- Job: close the open underside of a drone's hollow arm, so that the arm resists bending and twist. Left- and right-hand arms have the same underside.
- The arm is a channel 9 mm wide and 9.53 mm deep, with deck and walls of 0.8 mm. It is closed at both ends, and a solid bulkhead 4.8 mm long, as deep as the walls, surrounds each of the two screws near the root. Datum: the craft's centre, x along the arm.
- Underside outline: 9 mm wide, and 9.4 mm over about the last 10 mm, to x = 160.5, with end corners of 4.4 mm radius. The root tapers at 45°, from 9 mm wide at x = 4.54 to 3 mm at 1.54.
- A boss at x = 129.5 has flanks at 45° that would meet at y = ±10.7, rounded to 4 mm.
- Screws pass at x = 21.57 and 32 (3.2 mm holes), and at x = 129.5, y = ±5.5 (2.2 mm holes).
- Loads: 4.7 N of lift at x = 183.8; on landing, 20 N upward and 5 N sideways at x = 129.5, 87 mm lower.
- Outdoors, in drizzle. 20,000 a year.

The arm is an open channel, and an open channel hardly resists twist: its torsion constant is about 4.5 mm⁴. Closed by a 0.76 mm sheet, it becomes 4 × 78² / 44.8 = 543 mm⁴, some 120 times more.

The sheet is stiff, light 6061-T6, in a stock gauge close to the arm's 0.8 mm deck, so that the box bends about its middle. It follows the arm's outline to within 0.2 mm and is bonded along the walls. On landing, bending loads the bond with 20 × 32.6 / (407 × 1.6) = 1 MPa and twist with 5 × 92 / (2 × 78 × 0.8) = 3.7 MPa, which epoxy takes.

A flat part with four round holes suits stamping. The outline is symmetric about the arm's axis, so one tool serves both hands. The four holes match the arm's, so the root and leg screws clamp the cover as well, and pins through them can locate it while the bond cures.

The model, in CadQuery:

```python
"""Arm cover. Closes the arm to a box against bending and twist. It is bonded all round, and the root and leg screws clamp it."""

import math
import cadquery as cq

ARM_W = 9
ARM_COVER_T = 0.76
SPINE_TO = 160.5
SPINE_ROUND = 4.4
MITRE_TIP, MITRE_PLAY = 1.5, 0.04  # the four roots butt against each other
LEG_R, LEG_SCREW_Y, LEG_BOSS_RUN, LEG_BOSS_ROUND = 129.5, 5.5, 6.2, 4
STACK_PITCH = 30.5  # standard M3 board stack
ROOT_SCREWS_R = (STACK_PITCH / math.sqrt(2), 32)
M2_CLEAR = 2.2
M3_CLEAR = 3.2


def both_sides(half):
    return [*half, *((x, -y, *rest) for x, y, *rest in reversed(half))]


def outline(corners):
    """A closed outline from anticlockwise corners (x, y, radius)."""
    points, arcs = [cq.Vector(x, y) for x, y, _ in corners], []
    for k, (point, (_, _, radius)) in enumerate(zip(points, corners)):
        come, go = (point - points[k - 1]).normalized(), (points[(k + 1) % len(points)] - point).normalized()
        turn = come.getAngle(go)
        run, rise = radius * math.tan(turn / 2), radius / math.cos(turn / 2) - radius
        arc = (point - come * run, point + (go - come).normalized() * rise, point + go * run)
        arcs.append([(p.x, p.y) for p in arc])
    wire = cq.Workplane("XY").moveTo(*arcs[-1][2])
    for start, middle, end in arcs:
        wire = wire.lineTo(*start).threePointArc(middle, end)
    return wire.close()


ARM_EDGE = ARM_W / 2
ARM_ROOT = [(ARM_EDGE + MITRE_PLAY, ARM_EDGE, 1), (MITRE_TIP + MITRE_PLAY, MITRE_TIP, 1)]
LEG_BOSS = [(LEG_R + LEG_BOSS_RUN, ARM_EDGE, 3), (LEG_R, ARM_EDGE + LEG_BOSS_RUN, LEG_BOSS_ROUND), (LEG_R - LEG_BOSS_RUN, ARM_EDGE, 3)]
SHANK = both_sides([*LEG_BOSS, *ARM_ROOT])
ARM_COVER = [*SHANK, (SPINE_TO, -ARM_EDGE, SPINE_ROUND), (SPINE_TO, ARM_EDGE, SPINE_ROUND)]
ARM_COVER_HOLES = {
    M2_CLEAR: [(LEG_R, side * LEG_SCREW_Y) for side in (1, -1)],
    M3_CLEAR: [(r, 0) for r in ROOT_SCREWS_R]}

plate = outline(ARM_COVER).extrude(ARM_COVER_T)
for d, places in ARM_COVER_HOLES.items():
    plate = plate.faces(">Z").workplane(origin=(0, 0, 0)).pushPoints(places).hole(d)

result = plate
```
